Inside a drone's right wing, a servo moves the aileron. It must hang firmly from the upper skin, and come out from below for replacement.

Datum: aileron hinge axis; x outboard from the middle of the aileron's horn, y aft, z up.
- Servo case: x 5 to 40, y -88 to -58, z -5 to 5.
- Its two lugs, 2 mm thick, have screw holes at x 12, y -92.5 and -53.5. M2 screws come from below.
- Inner face of the upper skin: z 13.5 to 15, slightly curved.
- Peak load: 1.0 N m about x, with 63 N fore and aft from the pushrod, at x -3.25.
- A cable socket, 12 x 6 and 6 deep, is needed beside the servo: centre x -4, y -57.5, mouth down at z 1.5, long side along y. Its wires arrive from inboard and bend down into its top.
- Room in the surrounding foam: x -30 to 45, y -97 to -49.
- Threads must survive repeated servo changes.
- 120 a year.

The load comes through the lugs. Over their 39 mm spacing, 1.0 N m gives 26 N of pull or push at each, plus about 31 N fore and aft. The pushrod runs 15.25 mm inboard of the lugs, so its 63 N also twist the servo about z with 0.96 N m, which is 25 N spanwise at each lug. Together that makes about 40 N sideways. Two 7.5 mm posts take that up to the skin. Ribs 3 mm thick tie them into a frame, which also bears on the top of the case. Knurled M2 inserts sit in the posts, since screws would soon strip bare nylon.

Sintered PA12 suits these slim posts and the curved top, and needs no tool for 120 a year.

Only the outermost rib fits the skin closely, with 0.2 mm for glue. The rest lies in a 0.5 mm bed, so small errors in the formed skin cannot tilt the servo, provided that a jig holds the seat level until the glue sets. On that one rib alone it could rock.

A block beside the inboard rib holds the cable socket in a pocket with 0.3 mm of play. A shoulder takes the push of the plug, and a slot lets the wires through. The socket is glued in, so that it stays when the plug is pulled out.

The model, in FreeCAD:

```python
"""Starboard servo seat.

It is built to port in the drone's own frame (X to port from the middle, Y aft from the nose, Z up from the feet), and mirrored at the end.
The brief's datum then lies at (-882, 646, 230.3), with its x axis swept 5 degrees aft.
"""

import math

import FreeCAD as App
import Part
from FreeCAD import Vector

SKIN = 1.1
PLAY = 0.3
BOND = 0.2
BED = 0.5
ROOT_X = 112
HALF_SPAN = 1375
CHORD_Z = 228
WING_ROWS = [  # x, leading edge, trailing edge, thickness
    (30, 425, 690, 36), (ROOT_X, 426, 691, 36), (300, 432, 694, 35), (480, 446, 700, 33), (700, 473, 707, 30), (900, 505, 714, 26), (1060, 533, 719, 23),
    (1190, 568, 724, 18), (1250, 588, 726, 15), (1290, 606, 727, 13), (1337, 640, 729, 9), (1362, 672, 730, 5), (HALF_SPAN, 712, 730, 2)]
WING_TIP = HALF_SPAN + 2
CAMBER = 0.18  # a share of the thickness
EDGE = 1  # half the trailing edge
SERVO_PLUG_AT = (-4, -57.5, 1.5)
SMALL_PLUG = (12, 6, 5, 6)  # long, wide, depth of plug, depth of socket
AILERON_HINGE = (882, 646, 230.3)
AILERON_SWEEP = 5
LINK = 80
SERVO_X = 5
SERVO = (35, 30, 10)
SERVO_LUG_X = 12
SERVO_LUG_Y = (-92.5, -53.5)


def block(x0, x1, y0, y1, z0, z1):
    return Part.makeBox(x1 - x0, y1 - y0, z1 - z0, Vector(x0, y0, z0))


def solve(function, low, high):
    """Where a function changes sign between low and high."""
    rising = function(high) > 0
    for _ in range(22):
        middle = (low + high) / 2
        low, high = (low, middle) if (function(middle) > 0) == rising else (middle, high)
    return (low + high) / 2


def spline(points):
    curve = Part.BSplineCurve()
    curve.interpolate(Points=points, Parameters=[float(k) for k in range(len(points))])
    return curve.toShape()


def pace(station):
    return -math.sqrt(WING_TIP - station)


KNOTS = [pace(r[0]) for r in WING_ROWS]
RATES = [[(v - u) / (q - p) for u, v in zip(a[1:], b[1:])] for a, b, p, q in zip(WING_ROWS, WING_ROWS[1:], KNOTS, KNOTS[1:])]
SLOPES = [RATES[0], *([2 * p * q / (p + q) if p * q > 0 else 0 for p, q in zip(a, b)] for a, b in zip(RATES, RATES[1:])), RATES[-1]]


def row(station):
    """The sizes at a station, on curves that pass through the rows and never overshoot them."""
    k = sum(knot <= pace(station) for knot in KNOTS) - 1
    h = KNOTS[k + 1] - KNOTS[k]
    t = (pace(station) - KNOTS[k]) / h
    return [(1 + 2 * t) * (1 - t) ** 2 * a + t * (1 - t) ** 2 * h * p + t * t * (3 - 2 * t) * b + t * t * (t - 1) * h * q
            for a, b, p, q in zip(WING_ROWS[k][1:], WING_ROWS[k + 1][1:], SLOPES[k], SLOPES[k + 1])]


def point(station, u):
    """A point of the wing's surface. It runs round a section as u goes from -1 to 1."""
    lead, trail, thick = row(station)
    s = u * u
    half = 5 * thick * (0.2969 * abs(u) - 0.126 * s - 0.3516 * s**2 + 0.2843 * s**3 - 0.1036 * s**4) + EDGE * s  # NACA four-digit
    high = CHORD_Z + math.copysign(half, u) + 6.75 * CAMBER * thick * s * (1 - s) ** 2
    return Vector(station, lead + (trail - lead) * s, high)


def inner(station, u, inset):
    """The point of that section which lies `inset` under the surface."""
    across = point(station, u + 1e-3) - point(station, u - 1e-3)
    normal = (point(station + 0.05, u) - point(station - 0.05, u)).cross(across).normalize()
    flat = Vector(0, normal.y, normal.z)
    return point(station, u) - flat * (inset / flat.dot(flat))


def flank(station, start, end, inset):
    return [inner(station, start + (end - start) * k / 16, inset) for k in range(17)]


def section(station, inset):
    def room(u):
        return inner(station, u, inset).z - inner(station, -u, inset).z - 1.6

    nose, tail = solve(room, 0, 0.5), solve(room, 0.5, 1)
    upper = flank(station, nose, tail, inset)
    lower = flank(station, -tail, -nose, inset)
    return Part.Wire([
        spline(upper), Part.LineSegment(upper[-1], lower[0]).toShape(),
        spline(lower), Part.LineSegment(lower[-1], upper[0]).toShape()])


def wing(start, end, inset):
    """The room inside the wing between two stations, `inset` under its surface."""
    a, b = pace(start), pace(end)
    stations = [WING_TIP - (a + (b - a) * k / 3) ** 2 for k in range(4)]
    return Part.makeLoft([section(s, inset) for s in stations], True, False)


AILERON = App.Placement(Vector(*AILERON_HINGE), App.Rotation(Vector(0, 0, 1), AILERON_SWEEP))
SERVO_JOINT = App.Placement(Vector(*SERVO_PLUG_AT), App.Rotation(Vector(0, 0, 1), 90))  # from the hinge


def cuboid(place, width, length, start, end):
    """A rectangle, drawn out along the Z axis of a place."""
    return block(-width / 2, width / 2, -length / 2, length / 2, start, end).transformed(place.toMatrix())


def servo_bed():
    """Two posts for the servo's lugs and two ribs over its case, reaching up to the upper skin."""
    bed = []
    for x in (SERVO_LUG_X, SERVO_X + SERVO[0] - 5):
        bed.append(block(x - 1.5, x + 1.5, *SERVO_LUG_Y, SERVO[2] / 2, 25))
    for y in SERVO_LUG_Y:
        bed.append(block(SERVO_LUG_X, SERVO_X + SERVO[0] - 3.5, y - 1.5, y + 1.5, SERVO[2] / 2, 25))
        bed.append(Part.makeCylinder(7.5 / 2, 24, Vector(SERVO_LUG_X, y, 1)))
    return bed


def make_port_servo_seat():
    """It also holds the cable socket beside the servo, mouth down."""
    solids = servo_bed()
    solids.append(cuboid(SERVO_JOINT, SMALL_PLUG[0] + 3, SMALL_PLUG[1] + 3, 0, 25))
    for y in (SERVO_PLUG_AT[1] - 5.5, SERVO_LUG_Y[1]):
        solids.append(block(SERVO_PLUG_AT[0] + 3.5, SERVO_LUG_X, y - 1.5, y + 1.5, SERVO[2] / 2, 25))
    seat = solids[0].multiFuse(solids[1:]).removeSplitter().transformed(AILERON.toMatrix())
    seat = seat.common(wing(870, 945, SKIN + BOND))

    glue = block(SERVO_PLUG_AT[0] - 6, SERVO_X + SERVO[0] - 8, -LINK - 20, 0, 6, 25).transformed(AILERON.toMatrix())
    seat = seat.cut(glue.cut(wing(870, 945, SKIN + BED)))  # bed of glue beside its outer rib

    holes = [Part.makeCylinder(3 / 2, 6, Vector(SERVO_LUG_X, y, 0)) for y in SERVO_LUG_Y]
    # the socket bears on a shoulder; its wires lie in the slot
    holes.append(cuboid(SERVO_JOINT, SMALL_PLUG[0] + PLAY, SMALL_PLUG[1] + PLAY, 0, SMALL_PLUG[3]))
    holes.append(cuboid(SERVO_JOINT * App.Placement(Vector(0, 2, 0), App.Rotation()), 6, SMALL_PLUG[1] + 2, 0, 25))
    for hole in holes:
        seat = seat.cut(hole.transformed(AILERON.toMatrix()))
    return seat


piece = make_port_servo_seat()

result = piece.mirror(Vector(0, 0, 0), Vector(1, 0, 0))
Part.show(result)
```
